- One design, used three times in a beam expander: for a lens, a quarter-wave plate and a half-wave plate. 6,000 a year.
- Datum: the barrel's rear face, on the beam axis.
- Barrel: 16 mm bore, black anodised aluminium. Holders start at 28, 39 and 50 mm. Each must slide for focus or turn for polarisation, and then stay put.
- Access is through one window in the barrel, 8 mm wide, at full width from 30 to 52 mm.
- M3 set screws press on the holders at 33, 44 and 55 mm.
- Optics: 12 mm across, bonded in. The lens is 2.5 mm thick and its flat rear face stands at 35 mm; the plates are 1 mm thick.
- Beam: 6 mm across, to pass freely without stray reflections.
- A 10 g bump puts only 0.06 N on the 0.6 g lens.

A plain ring can both slide and turn, so the same part focuses the lens and rotates the wave plates. It is turned from 6061-T6, aluminium like the barrel, so the fit does not change with temperature, and anodised black.

The outside is 15.94 mm, 0.06 mm under the bore. A length of 10 mm keeps it from tilting much and leaves 1 mm between neighbours at their 11 mm spacing.

The optic sits in a 12.1 mm recess, 3 mm deep, which takes the lens fully and puts its flat face at 28 + 7 = 35 mm. A 10 mm way behind it leaves a ledge about 1 mm wide and 2 mm clear round the beam.

Twelve 1.5 mm holes round the rim take a setting pin. They lie 2 mm from the rear end, where the window is at full width for all three places. At 30° spacing one always shows. The set screw bears at mid-length, clear of them.

The model, in build123d:

```python
"""Optic holder. z = 0 is its own rear end, which stands 28, 39 or 50 mm in front of the barrel's rear face; z runs forward along the beam."""

from build123d import *

BARREL_WAY = 10
FIT, OPTIC_D, OPTIC_PLAY = 0.06, 12, 0.1  # anodising takes 0.02 of the fit
CELL_SEAT = 16
CELL_L = 10
CELL_FLOOR = 7
TOMMY_D, TOMMY_DEEP, TOMMY_Z, TOMMY_N = 1.5, 1.5, 2, 12
UP = (Align.CENTER, Align.CENTER, Align.MIN)
CUT = Mode.SUBTRACT

with BuildPart() as cell:
    Cylinder((CELL_SEAT - FIT) / 2, CELL_L, align=UP)
    chamfer(cell.edges().filter_by(GeomType.CIRCLE), 0.5)
    with Locations((0, 0, CELL_L)):
        CounterBoreHole(BARREL_WAY / 2, (OPTIC_D + OPTIC_PLAY) / 2, CELL_L - CELL_FLOOR)
    with Locations((0, 0, TOMMY_Z)), PolarLocations(CELL_SEAT / 2, TOMMY_N, 90):  # for the setting pin
        Cylinder(TOMMY_D / 2, 2 * TOMMY_DEEP, rotation=(0, 90, 0), mode=CUT)

result = cell.part
```
